- The coloured, hollowed front of a toy rabbit's left ear.
- It closes an open white ear shell with a 1.2 mm wall. Datum: x outward from the head's middle, y up from the floor, z forward from the head's seam.
- The shell's rim lies in a leaning plane, z = 5.5 + 0.12 (y − 180). Its smooth outline passes (15.3, 161.5), (27, 160.8), (41, 175.7), (50, 194.5), (41.5, 199.8), (17.8, 187.8) and (13.4, 174).
- Two bosses in the shell start 2.5 mm behind the rim at (21, 182) and (43, 193.5). Their 2.25 mm holes run along z and end 8.5 mm behind the rim.
- The head hides the lowest few millimetres.
- Children will pick at the edge and pull: 90 N must not free it.
- Needed: 200,000 a year.

The ear's second colour comes from the plastic itself: navy ABS, injection moulded, which also bonds well to an ABS ear. At the rim the outline sits 0.7 to 0.9 mm inside the ear's, so the edge rests on the rim and a small mismatch doesn't show as an overhang.

The skin is 1.2 mm thick. It rises to a crest roughly 2.7 mm above the rim and sinks in the middle to 0.4 mm below it, which reads as the hollow of an ear. Behind the rim plane only this dished middle and the pegs remain.

Three 2.2 mm pegs run 7 mm back and sit 4.5 mm deep in their bosses. Bonded, they offer 3 × π × 2.2 × 4.5 = 93 mm², so an even pull of 90 N puts about 1 MPa on the joint. A pull at the edge levers, though, and that sets their number. Just above the head the edge lies 20 mm from the line through the two upper pegs. Alone, these would let the insert tip on the rim 9 mm beyond that line, and would carry 90 × (20 + 9) / 9 = 290 N. The peg at (21, 182) would take about 60% of it, 174 N on 3.8 mm² or 46 MPa, and ABS yields at about 40: the insert could be torn out. With the third peg, at (26, 166), no peg carries more than about 120 N, or 32 MPa. The shell has no boss there yet, and without one this peg holds nothing, so the ear's designer is asked for a third boss at (26, 166), with the same start and hole as the other two. The pegs run along z, the mould's draw. The gate lies at the lower end, inside the head.

The part in CadQuery (millimetres):

```python
"""Insert left."""

import math
import cadquery as cq

THIN = 1.2  # wall
PEG_D = 2.2
EAR = [(15.3, 161.5), (19.7, 158.3), (27, 160.8), (35.7, 167.3), (41, 175.7), (47, 186.7), (50, 194.5), (47.7, 198.5), (41.5, 199.8), (28.7, 197),
       (17.8, 187.8), (13.4, 174)]
EAR_POLE = (31, 180)
EAR_AHEAD = 5.5
EAR_LEAN = 0.12
INSERT_SUNK, INSERT_PROUD, INSERT_INSET = 4, 3.6, 0.6
EAR_DISH = 4
EAR_PEGS = [(21, 182), (43, 193.5), (26, 166)]  # the last holds the lower edge against a child's pull


def post(at, z0, z1, d):
    """A round post or hole, d across."""
    return cq.Workplane("XY", origin=(*at, z0)).circle(d / 2).extrude(z1 - z0).val()


def loop(points):
    """A smooth closed wire through the points."""
    return cq.Wire.assembleEdges([cq.Edge.makeSpline(points, periodic=True, parameters=list(range(len(points) + 1)))])


def outline(points, count, grow=0.0):
    """Evenly spaced points on the smooth closed curve through the given ones (anticlockwise), moved outward by grow."""
    laps = cq.Edge.makeSpline([cq.Vector(p) for p in points * 3], periodic=True)  # the middle lap has no kink where it closes
    return [laps.positionAt(t) + laps.tangentAt(t).cross(cq.Vector(0, 0, grow)) for t in ((1 + k / count) / 3 for k in range(count))]


def prism(points, z0, z1, place=lambda p: p):
    """A prism on a smooth outline."""
    return cq.Solid.makeLoft([loop([place(p + cq.Vector(0, 0, z)) for p in outline(points, 48)]) for z in (z0, z1)], True)


def quarter(wide, high, fullness, steps):
    """(out, up) at evenly spaced steps, 0 to 1, along a quarter of a full oval that leans in for draft."""
    fine = [(abs(math.cos(t)) ** (2 / fullness), math.sin(t) ** (2 / fullness)) for t in (k * math.pi / 400 for k in range(201))]
    run = [0]
    for a, b in zip(fine, fine[1:]):
        run.append(run[-1] + math.hypot((b[0] - a[0]) * wide, (b[1] - a[1]) * high))
    spots = []
    for step in steps:
        k = min(sum(r <= step * run[-1] for r in run), 200) - 1
        t = (step * run[-1] - run[k]) / (run[k + 1] - run[k])
        out, up = (a + (b - a) * t for a, b in zip(fine[k], fine[k + 1]))
        spots.append((out * (1 - 0.025 * up * min(high / wide, 1)), up))
    return spots


def dome(rim, pole, high, fullness, wall=0.0, foot=0.0, grow=0.0, dish=0.0, rings=14, count=40, place=lambda p: p):
    """A solid that rises from a smooth rim to a pole, lofted through rings; dish sinks its middle.
    With wall: the room inside. It reaches foot below Z = 0."""
    pole = cq.Vector(pole)
    spokes = [p - pole for p in outline(rim, count, grow)]
    mean = sum(s.Length for s in spokes) / count

    def point(spoke, out, up):
        p = pole + spoke * out
        return cq.Vector(p.x, p.y, up * high - dish * (1 - out**2.5) ** 3)

    grid = [[point(s, *spot) for s in spokes] for spot in quarter(mean, high, fullness, [0.97 * k / rings for k in range(rings + 1)])]
    if wall:
        grid = [[p - (ring[(i + 1) % count] - ring[i - 1]).cross(grid[min(k + 1, rings)][i] - grid[max(k - 1, 0)][i]).normalized() * wall
                 for i, p in enumerate(ring)] for k, ring in enumerate(grid)]
    top = sum(p.z for p in grid[-1]) / count
    grid[0], grid[-1] = [cq.Vector(p.x, p.y, -foot) for p in grid[0]], [cq.Vector(p.x, p.y, top) for p in grid[-1]]
    return cq.Solid.makeLoft([loop([place(p) for p in ring]) for ring in grid])


def on_ear(p):
    """A point given from the ear's leaning rim."""
    return p + cq.Vector(0, 0, EAR_AHEAD + EAR_LEAN * (p.y - EAR_POLE[1]))


def insert_dome(wall=0.0):
    return dome(EAR, EAR_POLE, INSERT_SUNK + INSERT_PROUD, 5, wall, wall / 2, grow=-INSERT_INSET, dish=EAR_DISH, rings=16,
                place=lambda p: on_ear(p - cq.Vector(0, 0, INSERT_SUNK)))


def ear_pegs(z0, z1, d):
    return cq.Compound.makeCompound([post(at, on_ear(cq.Vector(*at, z0)).z, on_ear(cq.Vector(*at, z1)).z, d) for at in EAR_PEGS])


def ear_middle(size, z0, z1):
    """A prism on the ear's outline, scaled about its pole."""
    return prism([cq.Vector(EAR_POLE) * (1 - size) + cq.Vector(p) * size for p in EAR], z0, z1, on_ear)


room = cq.Workplane(obj=insert_dome(THIN)).cut(ear_pegs(-6, 5, PEG_D))
rim = ear_middle(1.1, 0, -6).cut(ear_middle(0.72, 1, -7))
front = cq.Workplane(obj=insert_dome().cut(room.val(), rim)).union(ear_pegs(0.5, -7, PEG_D))

result = front
```
